This part carries the tyre of an AGV drive wheel on its driven shaft. Datum is the end face of a steel sleeve on the shaft, 30 mm across; distances run outboard.

- Shaft: 20 mm seat, ending at 17 mm, with a 6 × 6 × 14 key that stands 2.5 mm proud.
- Fixing: an M8 × 35 screw pulls the hub onto the sleeve with 22 kN, through a washer 27 mm across and 6 mm thick. The washer must seat at 17.5 mm, clear of the shaft's end.
- Housing: a 36 mm opening surrounds the shaft as far as 8 mm. Beyond that is a flat wall, and the tyre needs about 3 mm of side gap.
- Tyre: urethane rubber, 100 mm inside, 140 mm outside, 45 mm wide, cured onto this part.

Loads at the tread: 1177 N upward, 400 N sideways either way, and 23 N m of torque. The screw must be reachable from outboard. 300 a year.

The tyre has to run true to the shaft, so rim and bore are turned in one chucking from a C45 blank. The keyway is broached through the bore, and the finished hub is blackened. The rim is then blasted to bare steel and primed before the rubber is cured on: the bond alone carries the torque, and it does not hold reliably on an oiled black layer.

A boss of 30 mm diameter and 11.5 mm length reaches through the 36 mm opening to the sleeve and leaves 3.5 mm between tyre and wall. Its end face carries the wheel's tilting moment under the 22 kN clamp, so it matches the sleeve's full diameter.

From outboard, a cup 87 mm wide and 31 mm deep takes out weight and gives access to the screw. It leaves a 6.5 mm rim and a 14 mm web. A 28 mm recess, 8 mm deep, takes the washer. The bore is 17.5 mm long, half a millimetre more than the shaft's seat, so the washer pulls on the hub and not on the shaft's end.

Two grooves in the rim, 4 mm wide and 1.5 mm deep, key the rubber against sideways loads.

The part in CadQuery (millimetres):

```python
"""Wheel hub.

Origin: on the axis, in the rim's outboard face. Z runs inboard; the sleeve's end face, the brief's datum, lies at z = HUB_L = 56.5.
"""

import cadquery as cq

LEAD = 0.5  # lead-in and edge chamfer
BREAK = 0.3  # the same on small pieces
OUTPUT_BEARING = (20, 42, 15)  # taper roller bearing 32004 X
WHEEL_KEY = (6, 14, 3.5, 2.8)
TYRE_W = 45
RIM_D = 100
BOND_GROOVE_W, BOND_GROOVE_DEPTH, BOND_GROOVE_PITCH = 4, 1.5, 20  # key the tyre to the rim
CUP_D, CUP_DEPTH, CUP_FILLET, CUP_LIP = 87, 31, 10, 1
HUB_RECESS_D, HUB_RECESS_LIP = 28, 1.5
HUB_RECESS_DEPTH = 8  # takes the washer
HUB_BOSS_D, HUB_BOSS_FILLET = 30, 2  # its face is clamped on the seal sleeve and carries the wheel's moment
HUB_BORE = OUTPUT_BEARING[0]
WHEEL_GAP = 3.5  # tyre to block
BLOCK_T = 45
NOSE_SEAT_DEPTH = 37
WHEEL_X = -BLOCK_T / 2 - WHEEL_GAP - TYRE_W
CASE_X = BLOCK_T / 2
NOSE_X = CASE_X - NOSE_SEAT_DEPTH
HUB_L = NOSE_X - WHEEL_X


def groove(d, root, start, width):
    """The four corners of a groove in the diameter d, in the order of travel."""
    return [(d, start), (root, start), (root, start + width), (d, start + width)]


HUB_OUTSIDE = [
    (RIM_D, 0),
    *(corner for side in (-1, 1) for corner in groove(RIM_D, RIM_D - 2 * BOND_GROOVE_DEPTH, (TYRE_W + side * BOND_GROOVE_PITCH - BOND_GROOVE_W) / 2, BOND_GROOVE_W)),
    (RIM_D, TYRE_W), (HUB_BOSS_D, TYRE_W, -HUB_BOSS_FILLET), (HUB_BOSS_D, HUB_L, LEAD)]
HUB_INSIDE = [
    (CUP_D, 0, CUP_LIP), (CUP_D, CUP_DEPTH, -CUP_FILLET), (HUB_RECESS_D, CUP_DEPTH, HUB_RECESS_LIP), (HUB_RECESS_D, CUP_DEPTH + HUB_RECESS_DEPTH),
    (HUB_BORE, CUP_DEPTH + HUB_RECESS_DEPTH, BREAK), (HUB_BORE, HUB_L, BREAK)]


def half_section(outside, inside):
    """The section of a turned piece on one side of its Z axis."""
    corners = outside + inside[::-1]
    points = [(d / 2, z) for d, z, *_ in corners]
    section = cq.Sketch().polygon(points + points[:1])
    for d, z, *edge in corners:
        if edge:
            section.reset().vertices(cq.selectors.NearestToPointSelector((d / 2, z, 0)))
            section = section.chamfer(edge[0]) if edge[0] > 0 else section.fillet(-edge[0])
    return section.reset()


def keyway(key, bore):
    """The section of a hub's keyway, toward +X."""
    return cq.Workplane("XY").rect(bore / 2 + key[3], key[0], centered=(False, True))


hub = (
    cq.Workplane("XZ")
    .placeSketch(half_section(HUB_OUTSIDE, HUB_INSIDE))
    .revolve(360, (0, 0, 0), (0, 1, 0))
    .cut(keyway(WHEEL_KEY, HUB_BORE).extrude(HUB_L))
)

result = hub
```
